We need the piece that keeps beads and clips 1 mm thick or more from wedging under a small indoor robot, and that stops its steering at 25 degrees each way. Datum: the floor under the steering pivot; x right, y rear, z up.

- Frame: underside at z 10.6, with 5.5 deep pilots for 2.2 × 9.5 countersunk tapping screws at x ±3.3, y 11.7.
- Gear case: its tongue lies under the frame, 13 wide and 2.5 thick, from y 8.9 to 14.6, its two front corners chamfered by 1; the same screws pass through it. The case proper starts at y 15.2, 1.2 above the floor.
- Steering strip: 6 wide, at z 9.8 to 10.3. A hand presses it on its stop with 20 N.
- Pivot washer: its tail, 5 wide, ends at y 4.7, z 9.0 to 9.3, and must be kept from turning.
- Axle screw tips: at full lock they swing in to x ±10.3, near y 5.5, z 6.2 to 8.3.

One a year.

The piece must sweep, stop the strip and clamp the tongue, all without a tool for a single part. I print it in ABS on its sole, where it needs no supports.

The sole runs at 0.6, below a 1 mm bead. The foot is 21 wide, 4 more than the gear case on each side. A lip 0.9 high leads into a ramp of 48 degrees. The flanks draw in to a waist of about 18.7, which leaves the axle screws' tips about 0.9 at full lock.

Above the ramp a flat face at y 5 stands 0.3 behind the washer's tail and holds it. On both sides of it the upper corners are cut back at 25 degrees, so the strip's edge lies along each stop instead of hitting a point.

The tongue gets a pocket 2.5 deep with 0.2 of room. The screw heads sit at z 6, so each 9.5 screw bites 4.9 into the frame.

The part in build123d (millimetres):

```python
"""Plough."""

from math import cos, radians, tan
from build123d import *

washer_t = 0.3
tapper_clear = 2.4
seat_d, seat_land = 4.1, 0.15  # its countersink
tapper_long = 9.5
play = 0.2
beam_w = 6
beam_top = 10.3
lock = 25  # steering angle each way
chassis_z = beam_top + washer_t  # the frame's underside; a steel washer lies between it and the beam
deck_x = 12
deck_rear = 14.4
front_mount_y, mount_x = 11.7, 3.3
plough_z = 0.6  # lifted off the floor so that the robot can run
plough_toe, plough_lip, plough_face, plough_rear = 0, 1.5, 5, 15
plough_foot_x, plough_waist_x, plough_top_x, plough_waist_z = 10.5, 9.3, 9.7, 7
plough_shoulder_z, plough_waist_r = 8.2, 2.2
plough_screw_z, plough_pocket_r = 6, 1.6
case_x = 6.5
case_front = deck_rear + play
tongue_t = 2.5
tongue_l = 5.7
UP = (0, 0, 1)
REAR = (0, 1, 0)


def outline(plane, points):
    """A closed polygon on a plane."""
    return plane * Face(Wire.make_polygon(points))


def turned(points):
    """A half section of (radius, z) points, for a revolve about z."""
    return outline(Plane.XZ, points)


def across(x):
    """The plane of a side view at x; its coordinates are y and z."""
    return Plane.YZ.offset(x)


def screw_seat(at, along, depth, sunk):
    """Clearance hole and 90 degree seat for an ISO 7050 screw whose head's top lies at a point."""
    r, head = tapper_clear / 2, seat_d / 2
    section = [(0, -sunk), (head, -sunk), (head, seat_land), (r, seat_land + head - r), (r, depth), (0, depth)]
    add(Plane(at, z_dir=along) * Solid.revolve(turned(section), 360, Axis.Z), mode=Mode.SUBTRACT)


def plough_front_view():
    side = [(plough_foot_x, plough_z), (plough_waist_x, plough_waist_z), (plough_top_x, plough_shoulder_z), (plough_top_x, chassis_z)]
    with BuildSketch() as view:
        Polygon(*side, *[(-x, z) for x, z in reversed(side)], align=None)
        fillet(view.vertices().group_by(Axis.Y)[1], plough_waist_r)
    return view.sketch


def stop_y(x):
    """Where the steering beam's rear edge lies at full lock."""
    return beam_w / 2 / cos(radians(lock)) + x * tan(radians(lock))


plough_pocket = (case_x + play, case_front - tongue_l - play)  # half width and front

with BuildPart() as plough:
    extrude(Plane.XZ.offset(-plough_toe) * plough_front_view(), plough_rear - plough_toe, dir=REAR)
    blade = [(plough_toe, plough_lip), (plough_face, plough_waist_z), (plough_face, chassis_z), (plough_toe, chassis_z)]
    extrude(outline(across(0), blade), plough_foot_x, both=True, mode=Mode.SUBTRACT)
    # The two upper corners are the steering stops
    swing = [(0, stop_y(0)), (-deck_x, stop_y(deck_x)), (-deck_x, 0), (deck_x, 0), (deck_x, stop_y(deck_x))]
    extrude(outline(Plane.XY.offset(plough_waist_z), swing), chassis_z, dir=UP, mode=Mode.SUBTRACT)
    # Pocket for the gearbox's tongue
    with BuildSketch(Plane.XY.offset(chassis_z)):
        with Locations((0, plough_pocket[1])):
            RectangleRounded(2 * plough_pocket[0], 2 * tongue_l, plough_pocket_r, align=(Align.CENTER, Align.MIN))
    extrude(amount=-tongue_t, mode=Mode.SUBTRACT)
    for x in (-mount_x, mount_x):
        screw_seat((x, front_mount_y, plough_screw_z), UP, tapper_long, plough_screw_z)

result = plough.part
```
